Design the carrier for the bearing at the free end of a vacuum robot's brush roller. Use the roller's axis as datum, with z 0 at the bearing's inner face and z pointing away from the roller.

The ball bearing is 5 x 11 x 5 and sits on a Ø5 journal that ends at z 5. The carrier rises with the roller into a notch in the brush housing's end wall (z 5.7 to 7.5). Both rise 6 mm further out than they run, then slide inward as the roller goes onto its drive. The notch is open below, 15.2 mm wide, and its roof is 7.6 mm above the axis. A removable guard then supports the carrier from 7.55 mm below the axis, and a wall on the guard at z 7.6 keeps the roller on its drive.

The carrier must not turn, at 1,350 rpm and up to 2 N radially. Users pull it out with the roller to remove hair. Quantity: 150,000 a year.

A round carrier could creep round with the bearing; a square one can't, and it fits the notch in any of four positions. It measures 15 x 15 mm at its inner end and is nearly 0.2 mm clear of the notch on each side, where it has tapered. While it rises, 6 mm further out, its inner end passes the notch with 0.1 mm on each side. It is 7.5 mm long, which leaves 0.1 mm to the guard's wall.

With only 2 N to carry, ABS will do. The block is injection moulded, with 0.6° of taper outside for release.

Six crush ribs in the seat grip the bearing's outer ring with 0.1 mm of interference, so the bearing comes out with the block when a user cleans the roller. Behind it, a shallow 8.5 mm recess keeps the inner ring and the journal's end from rubbing.

The outer end is closed by 1.7 mm of plastic, so hair can't reach the bearing from that side. Corners of 3.5 mm radius ease it into the notch.

The part in CadQuery (millimetres):

```python
"""Bearing block."""

import cadquery as cq

STEEP = 0.6  # draft of tall walls
BLOCK_W, BLOCK_L = 15, 7.5


def peg(d, z0, z1, angle):
    """A round boss or hole of diameter d at z0."""
    return cq.Workplane("XY", origin=(0, 0, z0)).circle(d / 2).extrude(z1 - z0, taper=angle)


def bearing_seat(d, depth):
    """Six straight crush ribs grip the outer ring."""
    ribs = cq.Workplane("XY").polarArray(d / 2 + 0.55, 30, 360, 6).circle(0.6).extrude(depth)  # 0.1 tight; a toolmaker brings them to 0.2 after the first shots
    lead_in = cq.Workplane(obj=cq.Solid.makeCone(d / 2 + 0.4, d / 2 - 0.2, 1))
    return peg(d + 0.3, 0, depth, STEEP).cut(ribs).union(lead_in)


outline = cq.Sketch().rect(BLOCK_W, BLOCK_W).vertices().fillet(3.5)
block = (
    cq.Workplane("XY")
    .placeSketch(outline)
    .extrude(BLOCK_L, taper=STEEP)
    .cut(bearing_seat(11, 5))  # seat of a bearing 685
    .cut(peg(8.5, 5, 5.8, 5))
)

result = block
```
